This part closes the lower end of a hollow motor inside a robot's column and holds the rotor's lower bearing, which takes up to 240 N of thrust both ways. From the motor housing's lower face, z = 0, with a 110 mm bore and 145 mm outside, the 47 mm bearing lies from z = -7 to 0, a 44 mm locknut turns below it, and a retainer with six M3 screws on a 56 mm circle clamps it from above, its flange at z = +2.15 on a 2.15 mm spigot; a ring encoder sits at z = -10 with three M3 screws on a 60 mm circle, an M14 x 1.5 power socket lies 46 mm out at 180°, and a cable hanger needs two M4 screws, 12 mm apart and 63 mm out, at 220°. Six M6 tie screws on a 133 mm circle come from below, all must pass a 146 mm bore, the space is dry, and 200 are needed a year.

Everything here is centred on the rotor, so the cap is turned from 6061 tube, and its hole patterns follow on the mill.

The flange is 145 mm across and 10 mm thick. A pilot of 109.96 mm rises 2 mm into the housing's bore. The 47 mm bearing seat is open at the top and 9 mm deep: 7 for the bearing and 2 for the retainer's spigot, which is 0.15 mm longer, so that its screws clamp the outer ring before the flange lands.

Under the bearing a ledge remains, 3 mm thick with a 45 mm bore. It clears the 44 mm locknut by half a millimetre all round. A thrust of 240 N shears it with 240 / (π x 47 x 3) = 0.5 MPa.

The M3 threads for retainer and encoder come from opposite faces, 7.5 and 7 mm deep. Together that exceeds the 12 mm of metal, so the two patterns are turned 30° apart. The socket's M14 thread goes right through.

The part in CadQuery (millimetres):

```python
"""Motor cap. The motor housing's lower face, the brief's z = 0, is at z = -143 here."""

import cadquery as cq

PITCH = {3: 0.5}
CLEAR = {6: 6.6}
PORT = 14
LEAD = 0.5
SLIP = 0.04
GEAR_D = 146
GEAR_CIRCLE = 133
STATOR = (70, 110, 44)
MOTOR_END, MOTOR_CAP_T, ROTOR_BEARING, ROTOR_BEARING_Z = -143, 10, (35, 47, 7), (-150, -93)  # 6807
RETAINER_CIRCLE = 56
ROTOR_NUT = (35, 44, 5)
MOTOR_CAP_PILOT = 2
ENCODER_CIRCLE = 60
SOCKET_R = 46
HANGER_ANGLE = 220
HANGER_SCREWS = [(63, -6), (63, 6)]

low, top = MOTOR_END - MOTOR_CAP_T, MOTOR_END + MOTOR_CAP_PILOT
pilot, outside = (STATOR[1] - SLIP) / 2, (GEAR_D - 1) / 2  # radii
seat, bore = ROTOR_BEARING[1] / 2, (ROTOR_NUT[1] + 1) / 2
core = 3 - PITCH[3]

cap = (
    cq.Workplane("XZ")
    .polyline([
        (bore, low),
        (outside - LEAD, low),
        (outside, low + LEAD),
        (outside, MOTOR_END - LEAD),
        (outside - LEAD, MOTOR_END),
        (pilot, MOTOR_END),
        (pilot, top - LEAD),
        (pilot - LEAD, top),
        (seat + LEAD, top),
        (seat, top - LEAD),
        (seat, ROTOR_BEARING_Z[0]),
        (bore, ROTOR_BEARING_Z[0]),
    ])
    .close()
    .revolve(360, (0, 0, 0), (0, 1, 0))
)

lower_face = cq.Workplane("XY", origin=(0, 0, low))
upper_face = cq.Workplane("XY", origin=(0, 0, top))

cap = (
    cap.copyWorkplane(lower_face)
    .polarArray(GEAR_CIRCLE / 2, 0, 360, 6)
    .circle(CLEAR[6] / 2)
    .cutBlind(MOTOR_CAP_T)
    .pushPoints([(-SOCKET_R, 0)])
    .circle(PORT / 2)
    .cutBlind(top - low)
    .transformed(rotate=(0, 0, HANGER_ANGLE))
    .pushPoints(HANGER_SCREWS)
    .circle(4 / 2)
    .cutBlind(MOTOR_CAP_T)
)

# A blind thread, with its core hole two pitches deeper.
cap = (
    cap.copyWorkplane(lower_face)
    .polarArray(ENCODER_CIRCLE / 2, 0, 360, 3)
    .circle(3 / 2)
    .cutBlind(7)
    .polarArray(ENCODER_CIRCLE / 2, 0, 360, 3)
    .circle(core / 2)
    .cutBlind(7 + 2 * PITCH[3])
)
cap = (
    cap.copyWorkplane(upper_face)
    .polarArray(RETAINER_CIRCLE / 2, 30, 360, 6)
    .circle(3 / 2)
    .cutBlind(-7.5)
    .polarArray(RETAINER_CIRCLE / 2, 30, 360, 6)
    .circle(core / 2)
    .cutBlind(-(7.5 + 2 * PITCH[3]))
)

result = cap
```
